Inside the hollow abdomen of a display figure, a steel band runs behind the seam of the shell. Four struts hold it to a central beam. This is the upper one.

- The central beam is a 40 mm square tube. The strut leaves it at 70° to its axis, in the plane of the seam.
- Along the strut's line, the band's inner face is about 540 mm from the beam's axis and lies about 17° off square to the strut. The band is 30 mm wide.
- Both joints are permanent.
- A visitor may push the shell near the band with 200 N from any side. Assume that this strut takes it alone.
- Everything here swings with the abdomen, so keep it light.
- Damp air; 12 a year.

A sideways push is the case that counts. Held at the beam, the strut is a cantilever about 520 mm long: 200 N × 0.52 m = 104 N m. A 25 × 25 × 1.5 mm square tube in S355 has about 970 mm³ of section modulus, so it sees 107 MPa at the beam and about 114 MPa at its vent hole, under a third of yield, even without help from the other struts. It also sits within the 30 mm band, with room for a weld on both sides.

The saw does nearly all the work. The lower end is cut 20° off square to lie flat on the beam's face, and the upper end follows the slope of the band, less 0.1 mm so that it goes in without force.

With both ends welded shut the tube would trap air, so one wall has a 6 mm vent, 80 mm from the beam's axis. It doesn't drain the tube: the strut stands nearly upright, and with the vent left open in damp air, water could gather some 55 mm deep below the hole, on bare steel beside the lower weld. So once the strut is welded in, painted and dry inside, a dab of neutral-cure silicone closes the vent.

CAD program (CadQuery, mm):

```python
"""Top stay."""

import math
import cadquery as cq

VENT = 6  # lets air out while the ends are welded shut; closed with silicone after painting
BOOM = 40
BOOM_SLOPE = 30
TOP_STAY_BEARING = 100  # which way it leaves the cage's spine
STAY, STAY_WALL = 25, 1.5


def sin(degrees):
    return math.sin(math.radians(degrees))


def tan(degrees):
    return math.tan(math.radians(degrees))


def mitred_plan(start, end, reach):
    """Seen along Z, what lies between two slanted cuts; an end with a slant above zero is long on the side of +Y."""
    (a, first), (b, last) = start, end
    return [(a + reach * tan(first), -reach), (b - reach * tan(last), -reach), (b + reach * tan(last), reach), (a - reach * tan(first), reach)]


def square_tube(size, wall, start, end, slants=(0, 0)):
    """Along X; an end with a slant above zero is long on the side of +Y."""
    corner = 2 * wall
    length = end - start + 2 * size
    blank = cq.Workplane("YZ", origin=(start - size, 0, 0))
    outside = blank.rect(size, size).extrude(length).edges("|X").fillet(corner)
    inside = blank.rect(size - 2 * wall, size - 2 * wall).extrude(length).edges("|X").fillet(corner - wall)
    plan = cq.Workplane("XY").polyline(mitred_plan(*zip((start, end), slants), size)).close().extrude(size, both=True)
    return outside.cut(inside).intersect(plan)


# Where the stay begins and ends, and the slants there: it is cut to the spine's face and to the keel.
turn = TOP_STAY_BEARING - BOOM_SLOPE
start, end = BOOM / 2 / sin(turn), 540.6
slants = (90 - turn, 16)

vent = cq.Workplane("XY", origin=(2 * BOOM, 0, STAY / 2)).circle(VENT / 2).extrude(-2 * STAY_WALL)

result = square_tube(STAY, STAY_WALL, start, end, slants).cut(vent)
```
